A fork carriage has two horizontal bars that need joining at each end. The following describes the right end, with x rearward from the forks' front face, y right and z up.

- The bars occupy x 40 to 65. The lower ends upward at z 141 and the upper begins at z 408. Both stop at y 343.
- Forks slide across the front, so nothing may stand ahead of x 40.
- Fork hooks are 50 mm wide and are set at y 200, 236 or 272.
- A roller plate is welded behind, at y 241 to 261.
- A load backrest has a flat leg at y 345, with M10 screws along y at x 52.5, z 240 and 365. It must clear the bars' ends.
- Each end carries half of 1,000 kg, centred 600 mm ahead of x 0.

300 a year, for indoor trucks.

The fork tries to bend the carriage forward, and this piece stops the two bars from turning. It is a rectangle of 25 mm S355 plate, laser-cut, 179 mm wide and 267 mm high. The thickness equals the bars', so the front stays flush for the sliding forks.

It spans y 166 to 345. Every hook setting then lies wholly over it, and the fork's pull and push pass straight from bar to bar.

The moment is 4,905 N × 652 mm = 3.2 kN m. If the plate took all of it without the roller plate behind, the stress would be 3.2 × 10⁶ / 18,646 mm³ = 172 MPa, about half of yield.

The outer edge stands 2 mm beyond the bars, so the backrest seats on it and passes their ends. Two M10 threads, 20 mm deep, are tapped into this edge; 25 mm of plate leaves 7.5 mm on either side of them.

The part in CadQuery (millimetres):

```python
"""Carriage post. Here x = 0 is the middle of its thickness, x 52.5 in the brief; y and z are the brief's."""

import math
import cadquery as cq


def tand(angle):
    return math.tan(math.radians(angle))


PITCH = {10: 1.5}  # ISO 261 coarse


def tapped(d, depth):
    """Blind tapped hole: the thread, its core drilled three pitches deeper, and the drill's point."""
    core = (d - PITCH[d]) / 2
    deep = depth + 3 * PITCH[d]
    return (
        cq.Workplane("XY")
        .polyline([(0, 0), (d / 2, 0), (d / 2, -depth), (core, -depth), (core, -deep), (0, -deep - core / tand(59))])
        .close()
        .revolve(360, (0, 0), (0, 1))
    )


FORK_Z = 5
FORK_DROP = 76
CARRIAGE_H = 407
CARRIAGE_Z = FORK_Z + FORK_DROP
CARRIAGE_TOP = CARRIAGE_Z + CARRIAGE_H
BAR_Y = 345
BAR_T = 25
BAR_H = (60, 80)
POST_Y = 166
REST_BOLTS_Z = (240, 365)

post = cq.Workplane("XY", origin=(0, POST_Y, CARRIAGE_Z + BAR_H[0])).box(
    BAR_T, BAR_Y - POST_Y, CARRIAGE_H - sum(BAR_H), centered=(True, False, False)
)
for z in REST_BOLTS_Z:
    post = post.cut(tapped(10, 20).translate((0, BAR_Y, z)))

result = post
```
